This small pin tells a robot where an axis has its zero. A probe pushes it down into a V-notch, 120° wide and 2 mm deep, while the axis creeps across; the lowest point counts. A spring then lifts it clear.

It slides in a 4 mm reamed bore, which runs from 43 mm below to 1 mm above the datum, the cartridge's seat. At rest the tip must stand 46 mm below the datum. The spring, 6.5 mm across with 0.5 mm wire and 22 mm long when free, stands on the bore's upper end and must be held at 17 mm. It works in a 7.6 mm pocket, and whatever holds it has to follow it in there. A cap closes the space at 22.5 mm. The pin must neither fly up nor fall out.

It sees frost and melt water and is used a few times a year. Five a robot, 1,000 a year.

The pin has to slide freely after months of damp and cold, so it is stainless 303, ground to 3.96 mm for 0.02 mm of play a side in its bore.

The tip is a cone of about 90° with a 1 mm flat. It is slimmer than the 120° notch, so only the edge of the flat touches the flanks, and it settles 0.3 mm above the notch's bottom. A sharp point would wear, and the zero would drift with it.

Two bought E-clips do the holding, in grooves 3.2 mm across and 0.65 mm wide. One sits just under the guide's lower end and stops the pin from rising. The other, at 17 mm, keeps the spring compressed to 16 mm. The clips are 7 mm across, so the upper one follows the spring into its pocket.

The pin is 67 mm long. Its top stands at 21 mm, where the probe can press on it, and 1.5 mm under the cap.

CAD program (CadQuery, mm):

```python
"""Gauge pin."""

import cadquery as cq

SLIP = 0.02
CARTRIDGE_LONG = 46

PIN_D = 4
PIN_TIP = 3
CARTRIDGE_TOP = 16
STEM_END = PIN_TIP - CARTRIDGE_LONG
CLIP_AT = CARTRIDGE_TOP + 1
E_CLIP = (3.2, 7, 0.6)
GAUGE_R = PIN_D / 2 - SLIP
GAUGE_PIN = [(0, -CARTRIDGE_LONG), (0.5, -CARTRIDGE_LONG), (GAUGE_R, 1.5 - CARTRIDGE_LONG), (GAUGE_R, CLIP_AT + 3.7), (GAUGE_R - 0.3, CLIP_AT + 4), (0, CLIP_AT + 4)]
GAUGE_CLIPS = (STEM_END - E_CLIP[2], CLIP_AT)  # the stop, and the spring's seat

result = cq.Workplane("XZ").polyline(GAUGE_PIN).close().revolve(360, (0, 0), (0, 1))

for z in GAUGE_CLIPS:
    groove = (
        cq.Workplane("XY", origin=(0, 0, z - 0.025))
        .circle(PIN_D)
        .circle(E_CLIP[0] / 2)
        .extrude(E_CLIP[2] + 0.05)
    )
    result = result.cut(groove)
```
